This part links a clamp under the roof tiles to a rail bracket above them. x runs up the roof from the fixing's lower edge, z from the rafter, at mid setting.

- Clamp: closes on the part's lower end, up-roof face at x = 30, between cheeks 32 mm apart. M8 screw across it at z = 29. Height adjusts by 14 mm.
- Wood screw heads below: up to z = 6.5.
- Tiles: 10 mm gap, lying 6 to 7 degrees flatter than the rafter. The upper tile's front edge is at x = −80.
- Bracket: slides 18 mm up and down on the down-roof side and must not twist. Its M8 screw, at z = 95.5, enters this part. At its lowest the bracket overhangs at z = 125.
- Load, from the rail: 45 N m in the clamped end, 36 N m at the bracket's screw.
- Mass matters: about 0.3 kg.
- Outdoors, 25 years; 100,000 a year.

Going under, between and in front of the tiles makes a Z. I press it from 6 mm stainless 304 strip. Leg and run finish 30 mm wide, but beads and vee take up width, so the blank is cut 32.5 mm wide for the leg, 31.5 for the run and 33.3 for the upright.

The run climbs 6.5 degrees with the tiles. Its 2.5 mm bead stiffens it and keeps it to 8.5 mm in the 10 mm gap. The upright's face is at x = −89, clear of the tile.

The leg needs a slot 8.5 mm wide with 14 mm between centres. A deeper bead of 3.5 mm lifts the slotted section from 129 mm³, if flat, to about 159 mm³. At 45 N m that is still about 280 MPa, and 36 N m gives about the same at the upright's screw hole. Annealed 304 yields at about 230, so some lasting set must be expected and tested. Thicker strip would cure it but breaks the mass. The leg ends at z = 14, or 7 at its lowest, just over the screw heads.

The upright opens into a vee with 35 degree flanks that guides the bracket. It is tapped M8, with 5.5 mm of full thread.

The model, in CadQuery:

```python
"""Arm."""

from math import acos, cos, degrees, pi, radians, sin, tan
import cadquery as cq

THREAD = 8
CLEAR_D = 8.5
ARM_TRAVEL = 14
STRIP_W = 30
STRIP_T = 6
VEE_CLIP = 6.5
BEAD_FLAT, BEAD_H, BEAD_R = 10, 2.5, 0.5
VEE_FLAT, VEE_ANGLE, VEE_R, VEE_FLANK = 14, 35, 3, 6  # the bracket slides in the hollow
LEG_X, KNEE_Z, KNEE_R, RUN_ANGLE = 30, 55, 12, 6.5
LEG_FLAT, LEG_BEAD_H = 11, 3.5  # a deeper bead wins back part of what the height slot takes
LEG_END_Z = 14  # at its lowest the leg clears the rafter screws
UPRIGHT_X, UPRIGHT_TOP, ELBOW_R, BLEND_STEPS = -89, 120, 6, 14
LOWER_SCREW_Z, UPPER_SCREW_Z, COUNTERSINK_D = 29, 95.5, 9
ELBOW_Z = KNEE_Z + (LEG_X - UPRIGHT_X) * tan(radians(RUN_ANGLE))


def bead_runs(flat, height, radius=BEAD_R, thickness=STRIP_T, width=STRIP_W):
    """Half of a beaded section as (length, turn) along its middle line, from the centre outward."""
    span = thickness + 2 * radius
    turn = acos(1 - height / span)
    arc = turn * span / 2
    return [(flat / 2, 0), (arc, degrees(turn)), (arc, -degrees(turn)), ((width - flat) / 2 - span * sin(turn), 0)]


BEAD, LEG = bead_runs(BEAD_FLAT, BEAD_H), bead_runs(LEG_FLAT, LEG_BEAD_H)
VEE = [(VEE_FLAT / 2, 0), (radians(VEE_ANGLE) * (VEE_R + STRIP_T / 2), VEE_ANGLE), (VEE_FLANK / 2, 0), (VEE_FLANK / 2, 0)]


def strip_section(runs, thickness=STRIP_T):
    """A symmetric section of one thickness, with its crown on the origin and facing +Y."""
    here, edges = cq.Location((-runs[0][0], -thickness / 2, 0)), []
    for length, turn in [(2 * runs[0][0], 0), *runs[1:]]:
        if turn:
            radius = length / radians(turn)
            half = (
                cq.Location((0, -radius, 0))
                * cq.Location((0, 0, 0), (0, 0, 1), -turn / 2)
                * cq.Location((0, radius, 0))
            )
        else:
            half = cq.Location((length / 2, 0, 0))
        for side in (thickness / 2, -thickness / 2):
            a, b, c = (
                cq.Vector((place * cq.Location((0, side, 0))).toTuple()[0])
                for place in (here, here * half, here * half * half)
            )
            edges.append(cq.Edge.makeThreePointArc(a, b, c) if turn else cq.Edge.makeLine(a, c))
        here = here * half * half
    edges.append(cq.Edge.makeLine(edges[-1].endPoint(), edges[-2].endPoint()))
    return cq.Wire.assembleEdges(edges + [edge.mirror("YZ") for edge in edges[2:]])


def across(edge, at, runs):
    """A section set square to a crown line, at a fraction of its length."""
    plane = cq.Plane(origin=edge.positionAt(at), xDir=(0, -1, 0), normal=edge.tangentAt(at))
    return strip_section(runs).moved(plane.location)


def arm_line():
    """The crown line of the arm: leg, knee, run, elbow, upright."""
    up = cq.Vector(0, 0, 1)
    along = cq.Vector(-cos(radians(RUN_ANGLE)), 0, sin(radians(RUN_ANGLE)))
    knee, elbow = cq.Vector(LEG_X, 0, KNEE_Z), cq.Vector(UPRIGHT_X, 0, ELBOW_Z)
    setback = tan(radians(90 - RUN_ANGLE) / 2)  # from corner to tangent point, per unit of radius
    knee_start, knee_end = knee - up * (KNEE_R * setback), knee + along * (KNEE_R * setback)
    elbow_start, elbow_end = elbow - along * (ELBOW_R * setback), elbow + up * (ELBOW_R * setback)
    return [
        cq.Edge.makeLine(cq.Vector(LEG_X, 0, LEG_END_Z), knee_start),
        cq.Edge.makeTangentArc(knee_start, up, knee_end),
        cq.Edge.makeLine(knee_end, elbow_start),
        cq.Edge.makeTangentArc(elbow_start, along, elbow_end),
        cq.Edge.makeLine(elbow_end, cq.Vector(UPRIGHT_X, 0, UPRIGHT_TOP)),
    ]


def straight(edge, runs):
    """A straight length of strip."""
    return cq.Solid.extrudeLinear(across(edge, 0, runs), [], edge.endPoint() - edge.startPoint())


def blend(bend, first, last):
    """A strip round a bend, from one shape to another."""
    wires = []
    for at in (k / BLEND_STEPS for k in range(BLEND_STEPS + 1)):
        runs = [[a + (b - a) * sin(at * pi / 2) ** 2 for a, b in zip(*pair)] for pair in zip(first, last)]
        wires.append(across(bend, at, runs))
    return cq.Solid.makeLoft(wires)


leg, knee, run, elbow, upright = arm_line()
arm = (
    cq.Workplane(obj=straight(leg, LEG))
    .union(cq.Workplane(obj=blend(knee, LEG, BEAD)))
    .union(cq.Workplane(obj=straight(run, BEAD)))
    .union(cq.Workplane(obj=blend(elbow, BEAD, VEE)))
    .union(cq.Workplane(obj=straight(upright, VEE)))
)

# the two corners that are clipped off the vee's end, cut square to the crown
vee_corners = (
    cq.Workplane("YZ", origin=(UPRIGHT_X, 0, UPRIGHT_TOP))
    .rarray(strip_section(VEE).BoundingBox().xlen, 1, 2, 1)
    .polygon(4, 2 * VEE_CLIP)
    .extrude(-2 * STRIP_T)
)
height_slot = (
    cq.Workplane("YZ", origin=(LEG_X, 0, LOWER_SCREW_Z))
    .slot2D(ARM_TRAVEL + CLEAR_D, CLEAR_D, 90)
    .extrude(-STRIP_T)
)
arm = arm.cut(vee_corners).cut(height_slot)
arm = (
    arm.copyWorkplane(cq.Workplane("YZ", origin=(UPRIGHT_X, 0, 0)))
    .pushPoints([(0, UPPER_SCREW_Z)])
    .cskHole(THREAD, COUNTERSINK_D, 90, depth=STRIP_T)
)

result = arm
```
